The body of a robot mower floats on four upright coil springs, so that it gives way when it hits something. Each spring needs an end piece that the body can snap onto and tilt on. Take the spring's top as zero.

The spring is close-wound, 14 mm outside and 11 mm inside, and its upper 7 mm may be used to hold your part. The body brings a rubber socket for a 10 mm ball with its centre at 10. The socket's mouth is 8.8 mm wide 2.8 below that centre, and its lower face lies 4 below it. The spring leans up to 20° in any direction while the body stays level.

If someone lifts the 10 kg mower by its body, each stud sees 25 N, perhaps sideways. It gets wet and dusty and is never greased. Make it for 120,000 a year.

A ball that rubs in rubber without grease should be smooth and slippery, and it must not swell in the wet. Acetal does this, and at 120,000 a year a moulded stud is cheap.

The neck is the tight place. It has to stay inside the 8.8 mm mouth when the stud leans 20°. With a 6 mm neck its edge comes to 2.8 x tan 20° + 3 / cos 20° = 4.2 mm from the socket's axis, where 4.4 is free. A side pull of 25 N at the ball bends the neck's root, 6.5 mm below, with about 8 MPa, so 6 mm is also strong enough.

Below, an 11.3 mm spigot fills the 11 mm spring with 0.3 mm of grip, over the 7 mm allowed. A 15 mm collar rests on the last coil.

A stepped hollow runs up through spigot and neck into the ball. It thins the ball's wall to 3.6 mm, but the neck has only 1.5 mm and freezes first. Filled from below, the ball would still sink as it cools. So the mould must fill it through a gate at the ball's top, in a dimple 2 mm wide and 0.5 mm deep that keeps the gate's stub off the rubber. The program lacks this dimple, and it must be added before the mould is made.

CAD program (build123d, mm):

```python
"""Ball stud. Stands on its post's spring: z = 0 is the spring's top."""

from math import radians, tan
from build123d import *

POST_SPRING = (14, 26)
POST_SPIGOT = 11
POST_GRIP = 0.3
BALL_D = 10
BALL_RISE = 36


def polygon(points, r=0):
    face = Face(Wire.make_polygon([(*p, 0) for p in points]))
    face = face if face.normal_at().Z > 0 else Face(Wire.make_polygon([(*p, 0) for p in points[::-1]]))
    return face.fillet_2d(r, face.vertices()) if r else face


def peg(x, y, z0, z1, d, draft=0.6):
    """A round boss or hole that has the diameter d at z0 and narrows toward z1."""
    height, base = abs(z1 - z0), Plane((x, y, z0), x_dir=(1, 0, 0), z_dir=(0, 0, z1 - z0))
    return Solid.make_cone(d / 2, d / 2 - height * tan(radians(draft)), height, base) if draft else Solid.make_cylinder(d / 2, height, base)


def section(points, r=0):
    """A half section (radius, height) that stands ready to be revolved about z."""
    return Plane.XZ * polygon(points, r)


CUT = Mode.SUBTRACT

rise, grip = BALL_RISE - POST_SPRING[1], (POST_SPIGOT + POST_GRIP) / 2
with BuildPart() as stud:
    revolve(section([(0, 0), (3, -0.2), (3.3, -7), (4.9, -7), (grip, -6), (grip, 0), (7.5, 0), (7.5, 2), (3.8, 2.2), (3, 3.5), (3, rise), (0, rise)]), Axis.Z)
    with Locations((0, 0, rise)):
        Sphere(BALL_D / 2)
    add(peg(0, 0, -1, rise + 1.6, 3.2, 1), mode=CUT)

result = stud.part
```
